A small toy robot rolls on one driven wheel in each foot and needs grip on smooth indoor floors. The wheel's rim is 23 mm across and 7.9 mm wide up to a flange that stands 1 mm above it on one side; the other side is open. The axle is 13.5 mm above the floor. Each wheel carries about 3.2 N, turns at up to 140 rpm in both directions, and is also dragged a little sideways when the robot turns. The grip must come through to the rim: up to about 35 N mm before the wheel slips on the floor. With two wheels in a robot, the yearly need is 200,000.

Grip decides the material: natural rubber holds on smooth floors where a bare plastic wheel would skate. At this size it is pressed from a weighed charge, which wastes little and needs no gate.

The ring is 26.4 mm outside when free, and 7.8 mm wide, just inside the rim's 7.9. Its bore is 22.2 to 22.3 mm, about 3 % under the rim, so it is stretched on from the open side and holds by its own tension, without cement. The flange stops it from creeping off one way.

Stretched over the 23 mm rim, the wall stays about 2 mm thick, so the tyre measures 27 mm there and holds the axle at 13.5 mm. A ring of 27 mm when free would measure 27.6 mm on the rim and lift the axle to 13.8 mm, 0.3 mm too high.

The free wall is about 2.1 mm, enough to yield over grit and to wear. Both outer edges have a radius of 0.8 mm, so the tyre slides sideways in a turn without catching or peeling.

The part in CadQuery (millimetres):

```python
"""Tyre. Its bore is 3 % under the wheel's rim."""

import cadquery as cq

WHEEL_D = 27
TYRE_T = 2
TYRE_W = 8

r, half = WHEEL_D / 2, TYRE_W / 2
free = r - 0.3  # its outside as moulded; the rim stretches it to r

result = (
    cq.Workplane("XZ")
    .polyline([
        (r - TYRE_T - 0.4, 0.1 - half),
        (free, 0.1 - half),
        (free, half - 0.1),
        (r - TYRE_T - 0.33, half - 0.1),
    ])
    .close()
    .revolve(360, (0, 0), (0, 1))
    .edges("%CIRCLE")
    .edges(cq.selectors.RadiusNthSelector(-1))
    .fillet(0.8)
)
```
